The fixed half of a robot arm's shoulder holds motor, brake, driver board and reducer on one level axis. Depths run back from the reducer's face.

- Reducer: case 138 mm across, pilot 90 x 3 mm, twelve M6 on 125 mm reaching 13 mm deep. A 4 mm dowel, directly below the axis at 62.5 mm, projects 8 mm and only clocks it.
- Front bearing shield: 90 mm across, down to depth 10.5.
- Stator: 85 mm across, depths 12 to 37; its leads leave the back at 31 mm radius, on the forward side. Rear bearing: 26 x 5 mm, depths 38 to 43.
- Brake: three M2.5 on 46 mm. Driver: three M2.5 posts at 31 mm radius, one straight aft of the axis and the others 110° to either side of it. Together they need 42 mm behind the face that carries them.
- End cap's spigot: 87.9 mm.
- Support: flat, 48 mm below the axis, from depth 20.5 back. Four M6 at ±54 mm, depths 27 and 78; 13 mm cable hole 39 mm forward, depth 52.
- 200 N m, 300 peak; IP65; 100 a year.

Which end does the motor enter? The reducer's 90 mm pilot bore is wider than the 85 mm stator, so everything that must be coaxial goes in from the front. Pilot, stator seat and rear bearing seat are then cut in one set-up. A 6.5 mm wall, left in the solid, carries the bearing, the brake and the driver's posts, with a window for the motor's leads.

Behind the wall is an 88 mm room for the electronics, with 4 mm walls in a 96 mm barrel; the cable hole thins the forward one to 2.5 mm. The front flange is 138 mm across and 20 mm thick, which gives the M6 threads 16 mm. The dowel's slot is lengthened radially, so it can't fight the pilot.

The foot is 126 mm wide and 20 mm thick. At peak, 300 N m over 108 mm between screw rows is 2.8 kN, or 1.4 kN on each M6. The flange hangs 21 mm below the foot's plane, just ahead of the support. I mill it from 7075 for the threads and thin walls.

CAD program (CadQuery, mm):

```python
"""Shoulder housing. x points down to its foot, y forward. The wide motor goes in from the reducer's side; a wall carries its rear bearing, brake and driver."""

import math
import cadquery as cq


def polar(radius, angle):
    return radius * math.cos(math.radians(angle)), radius * math.sin(math.radians(angle))


def circle_of(diameter, count, first=0):
    """The centres of a bolt circle."""
    return [polar(diameter / 2, first + 360 * k / count) for k in range(count)]


def grid(us, vs):
    return [(u, v) for u in us for v in vs]


LEAD_IN = 0.5
PRESS = 0.01
BOND = 0.03
BOARD_T = 1.6
DRIVER_POSTS = [polar(31, a) for a in (20, 160, 270)]
CABLE_WAY = 13
SHOULDER_FOOT, SHOULDER_FOOT_SCREWS, SHOULDER_WAY = (20, 63), grid((-54, 54), (-27, -78)), (39, -52)
WIDE_MOTOR = dict(stator=85, winding=(-37, -12), brake=52, twin=4)
LARGE = dict(d=96)
SHOULDER_GEAR = LARGE | WIDE_MOTOR | dict(case=138, pilot=90, screw=6, seat=12, length=25,
                                          screws=circle_of(125, 12, 15), dowel=polar(62.5, 0))
GEAR_FLANGE_T = 20
DOWEL_FLOAT = 0.8
REAR_BEARING_Z = -43
CAP_GAP = 0.6
SHIELD_Z = (-44.5, -38)
DRIVER_SPACER = 18
DRIVER_Z = SHIELD_Z[0] - DRIVER_SPACER
HOUSING_END = DRIVER_Z - BOARD_T - DRIVER_SPACER - CAP_GAP
JOINT_WALL = 4
PILOT_DEPTH = 10.5
ROTOR_BEARING_SEAT, SHIELD_NOTCH, LEAD_WINDOW_Y = 26 - PRESS, (19, 17), (19, 37)
CENTRE = [(0, 0)]


def holes(diameter, centres, start, end):
    """Cutters for round holes along z, from start to end."""
    return cq.Workplane("XY").workplane(offset=start).pushPoints(centres).circle(diameter / 2).extrude(end - start)


def lead_in(diameter, mouth, inward):
    """Cutter that chamfers the mouth of a bore that runs along z; inward is 1 or -1."""
    return (
        cq.Workplane("XZ")
        .polyline([(0, mouth), (diameter / 2 + LEAD_IN, mouth),
                   (diameter / 2, mouth + inward * LEAD_IN), (0, mouth + inward * LEAD_IN)])
        .close()
        .revolve(360, (0, 0, 0), (0, 1, 0))
    )


size, r, (thick, half), (back, front) = SHOULDER_GEAR, LARGE["d"] / 2, SHOULDER_FOOT, SHIELD_Z
end, bore, stator = HOUSING_END - size["twin"], 2 * (r - JOINT_WALL), size["stator"]
foot_top, foot_fillet = r - thick, 10

# Round body with its foot
body = (
    cq.Workplane("XY")
    .workplane(offset=end)
    .moveTo(0, r)
    .lineTo(foot_top - foot_fillet, r)
    .tangentArcPoint((foot_top, r + foot_fillet), relative=False)
    .lineTo(foot_top, half)
    .lineTo(r, half)
    .lineTo(r, -half)
    .lineTo(foot_top, -half)
    .lineTo(foot_top, -r - foot_fillet)
    .tangentArcPoint((foot_top - foot_fillet, -r), relative=False)
    .lineTo(0, -r)
    .threePointArc((-r, 0), (0, r))
    .close()
    .extrude(-end)
)

# Gear flange, rounded where the lug meets the disc
case_r = size["case"] / 2
flange = (
    cq.Workplane("XY")
    .circle(case_r)
    .extrude(-GEAR_FLANGE_T)
    .union(cq.Workplane("XY").center(r / 2, 0).rect(r, 2 * half).extrude(-GEAR_FLANGE_T))
    .edges("|Z")
    .filter(lambda e: abs(math.hypot(e.Center().x, e.Center().y) - case_r) < 0.1 and abs(e.Center().y) > r)
    .fillet(8.5)
)
result = body.union(flange)

# The pilot's bore, the threads and the dowel's slot
result = (
    result
    .cut(holes(size["pilot"], CENTRE, -PILOT_DEPTH, 0))
    .cut(lead_in(size["pilot"], 0, -1))
    .cut(holes(size["screw"], size["screws"], size["seat"] - size["length"] - 3, 0))
    .cut(
        cq.Workplane("XY")
        .pushPoints([size["dowel"]])
        .slot2D(2 * DOWEL_FLOAT + 4 + BOND, 4 + BOND)
        .extrude(-PILOT_DEPTH)
    )
)

# Motor and bearing bores
for diameter, floor in ((stator + 0.06, size["winding"][0]), (stator - 4, front), (ROTOR_BEARING_SEAT, REAR_BEARING_Z), (23, back)):
    result = result.cut(holes(diameter, CENTRE, floor, 0))
result = result.cut(holes(bore, CENTRE, end, back))
for diameter, mouth, inward in ((stator + 0.06, -PILOT_DEPTH, -1), (ROTOR_BEARING_SEAT, front, -1), (bore, end, 1)):
    result = result.cut(lead_in(diameter, mouth, inward))

# Lead window and screw holes in the wall
window = (
    cq.Workplane("XY", origin=(0, sum(LEAD_WINDOW_Y) / 2, back))
    .rect(2 * SHIELD_NOTCH[0], LEAD_WINDOW_Y[1] - LEAD_WINDOW_Y[0])
    .extrude(front - back)
    .edges("|Z")
    .fillet(7.5)
)
result = result.cut(window).cut(holes(2.5, DRIVER_POSTS + circle_of(size["brake"] - 6, 3, 30), back, front))

# Cable way and screw holes in the foot
cable_way = (
    cq.Workplane("XY", origin=(0, *SHOULDER_WAY))
    .polyline([(r, 0), (r, CABLE_WAY / 2), (6, CABLE_WAY / 2), (2.1, 0)])
    .close()
    .revolve(360, (0, 0, 0), (1, 0, 0))
)
foot_screws = cq.Workplane("YZ").workplane(offset=r).pushPoints(SHOULDER_FOOT_SCREWS).circle(3).extrude(-16)
result = result.cut(cable_way).cut(foot_screws)
```
